- One of two side plates of the arm between a drilling rig's roll-over actuator and its feed cradle.
- Datum: the roll axis and the front face of the arm's flange plate. That plate is 25 mm thick and its top edge is 100 mm above the axis.
- A U-shaped shell, 190 mm wide outside, runs 83 mm forward from the flange plate. Its top edges are 10 mm above the axis.
- Cradle pivot: a welded boss, 100 mm in diameter and 190 mm long, 197 mm ahead and 296 mm up.
- Cylinder pin: 40 mm, 63 mm ahead and 165 mm up, its flange held by two M8 screws 30 mm either side. The rod eye between the cheeks is 148 mm wide.
- Each cheek takes 40 kN at the cylinder pin and, with the feed pressed against the rock, 8.8 kNm of bending at its foot.
- 120 a year.

Both pins and the foot lie in one plane, so the cheek is a flat S355 plate, cut by laser. At 20 mm thick, two cheeks flush with the 190 mm boss leave 150 mm for the 148 mm rod eye.

The foot stands on the shell for its full 83 mm and hooks 21 mm over the flange plate's top edge, which also locates it for welding. The narrowest section, from that edge to the front of the foot, is about 105 mm deep. Bending there is 8.8 kNm / 37 cm³ = 240 MPa, against a yield of 345 MPa at this thickness.

From the foot the outline sweeps forward and up, and wraps the boss at 65 mm radius. The boss passes through a 100.5 mm hole and is welded in; a 100 mm hole would leave the 100 mm boss no play.

The 40 mm seat is line-bored after welding, so that both cheeks align. At 40 kN it bears at 50 MPa. Both cheeks have the flange threads, so one plate serves left and right.

The model, in build123d:

```python
"""Arm cheek. y is up from the roll axis and -x is forward; the front face of the flange plate lies at x = -965."""

import functools
import math
from build123d import *

S355 = "structural steel S355"
ORANGE = "#ec7424 paint"
BOSS = {40: 70, 50: 80, 60: 100}
ARM_X = -940
ARM_T = 20
ARM_PLATE_T = 25
CRADLE_PIVOT = (-1162, 296)
DUMP_TIP = (-1028, 165)


def shifted(points, x, y):
    return [(x + u, y + v) for u, v in points]


def eye(x, y, r):
    """A corner of an outline that wraps round a pin at x, y."""
    return x, y, r, "eye"


def outline(*corners):
    """A flat face. A corner is (x, y), (x, y, fillet radius) or an eye."""
    if sum(a[0] * b[1] - b[0] * a[1] for a, b in zip(corners, corners[1:] + corners[:1])) < 0:
        corners = corners[::-1]
    sides = []
    for a, b in zip(corners, corners[1:] + corners[:1]):
        ra, rb = (c[2] if len(c) == 4 else 0 for c in (a, b))
        span = Vector(b[:2]) - Vector(a[:2])
        way = span.normalized().rotate(Axis.Z, math.degrees(math.asin((ra - rb) / span.length)))
        out = Vector(way.Y, -way.X)
        sides.append([Vector(a[:2]) + out * ra, Vector(b[:2]) + out * rb, way])
    edges = []
    for k, corner in enumerate(corners):
        before, after = sides[k - 1], sides[k]
        if len(corner) == 3:
            setback = corner[2] * math.tan(math.radians(before[2].get_angle(after[2])) / 2)
            before[1], after[0] = before[1] - before[2] * setback, after[0] + after[2] * setback
        if len(corner) > 2:
            edges.append(Edge.make_tangent_arc(before[1], before[2], after[0]))
    edges += [Edge.make_line(a, b) for a, b, _ in sides if (b - a).length > 1e-6]
    face = Face(Wire(edges))
    return face if face.normal_at().Z > 0 else -face


def holes(d, points, plane=Plane.XY, depth=None):
    """Through holes, or holes to a depth from the face that plane lies on. A hole of a thread's size is tapped."""
    with Locations(plane), Locations(*points):
        Hole(d / 2, depth)


def flange_screws(d):
    """Size, length and places of the screws that hold a pin's flange."""
    screw, length, r = (8, 16, d / 2 + 10) if d <= 40 else (10, 25, d / 2 + 13)
    return screw, length, [(r, 0), (-r, 0)]


def pin_seat(d, x, y, plane=Plane.XY):
    """A line-bored H8 seat for a pin, with the threads for its flange."""
    screw, _, places = flange_screws(d)
    holes(d, [(x, y)], plane)
    holes(screw, shifted(places, x, y), plane)


def made(material, finish, name=None, **more):
    """Marks a piece that the shop makes."""
    def mark(make):
        make = functools.cache(make)
        make.title = name or make.__name__[5:].replace("_", " ").capitalize()
        make.entry = {"material": material, "finish": finish, **more}
        return make
    return mark


@made(S355, ORANGE)
def make_arm_cheek():
    face = ARM_X - ARM_PLATE_T
    with BuildPart() as part:
        extrude(outline((face, 10), (face, 100), (ARM_X - 4, 100), (-965, 195, 90), eye(*CRADLE_PIVOT, 65), (-1140, 140, 150), (-1048, 40, 40), (-1048, 10)), ARM_T)
        holes(BOSS[60] + 0.5, [CRADLE_PIVOT])  # play to pass the boss through
        pin_seat(40, *DUMP_TIP)
    return part.part


result = make_arm_cheek()
```
